- Seals a flat joint between a servo motor's rear shield and its cover against dust and splashes, IP64.
- The cover's rim is 108 square, clipped by a 129 circle; the shield's is larger all round. The opening is 100 square in the shield and 101 in the cover, clipped by circles of 120 and 121. At each screw a boss stands into it: 10 wide and in to radius 52.5 in the shield, 13 wide and in to radius 51 in the cover.
- Hard stops hold the rims 1.7 apart.
- Four M4 screws stand on radius 57.5 at 45°. Just outside each is a stop 4.3 wide, from radius 59.9 to 64.2. The screw holes are not sealed.
- The cover comes off for service of the resolver inside.
- Yearly need: 3,000.

The gap is fixed at 1.7 mm and the rims are painted castings, so the seal has to be soft and forgiving. I take closed-cell foam 2.5 thick, which the joint squeezes by a third. A steel-rule die cuts it from sheet in one stroke.

The outside follows the cover's rim. The opening is 100.6 across, which leaves a strip 3.7 wide along the flats. Water could come in along an unsealed screw, so the strip must pass inside all four. Slots 4.7 wide, open to the outside, let each screw and its stop through, and 4.1 mm of foam remains between the slot and the opening. The shield's smaller bosses back only 2.7 mm of that, which is the narrowest part of the seal.

The model, in CadQuery:

```python
"""Cover gasket."""

import math

import cadquery as cq

GASKET_T = 2.5
COVER_W = 108
COVER_D = 129
COVER_SCREW_R = 57.5
ROOM_W = 100
ROOM_D = 120
CLEARANCE = {3: 3.4, 4: 4.5, 5: 5.5, 6: 6.6}


def clipped_square(width, d, height, boss=0):
    """The outline of the sensor cover and of the room under it: a square cut by a circle, less the screw bosses."""
    body = (
        cq.Workplane("XY")
        .rect(width, width)
        .extrude(height)
        .intersect(cq.Workplane("XY").circle(d / 2).extrude(height))
        .edges("|Z")
        .fillet(8)
    )
    if boss:
        bosses = (
            cq.Workplane("XY")
            .polarArray(COVER_SCREW_R + 5, 45, 360, 4)
            .rect(10 + 2 * boss, 2 * boss)
            .extrude(height)
            .edges("|Z")
            .fillet(boss - 1)
        )
        body = (
            body.cut(bosses)
            .edges("|Z")
            .filter(
                lambda e: abs(math.hypot(e.Center().x, e.Center().y) - d / 2) < 1e-4
                and abs(abs(e.Center().x) - abs(e.Center().y)) < 1.5 * boss
            )
            .fillet(1.5)
        )
    return body


# it passes inside each screw and its stop
screw_slots = (
    cq.Workplane("XY")
    .polarArray(COVER_SCREW_R + 5, 45, 360, 4)
    .slot2D(10 + CLEARANCE[4] + 0.2, CLEARANCE[4] + 0.2)
    .extrude(GASKET_T)
)

gasket = (
    clipped_square(COVER_W, COVER_D, GASKET_T)
    .cut(clipped_square(ROOM_W + 0.6, ROOM_D + 0.6, GASKET_T, 6.5))
    .cut(screw_slots)
)

result = gasket
```
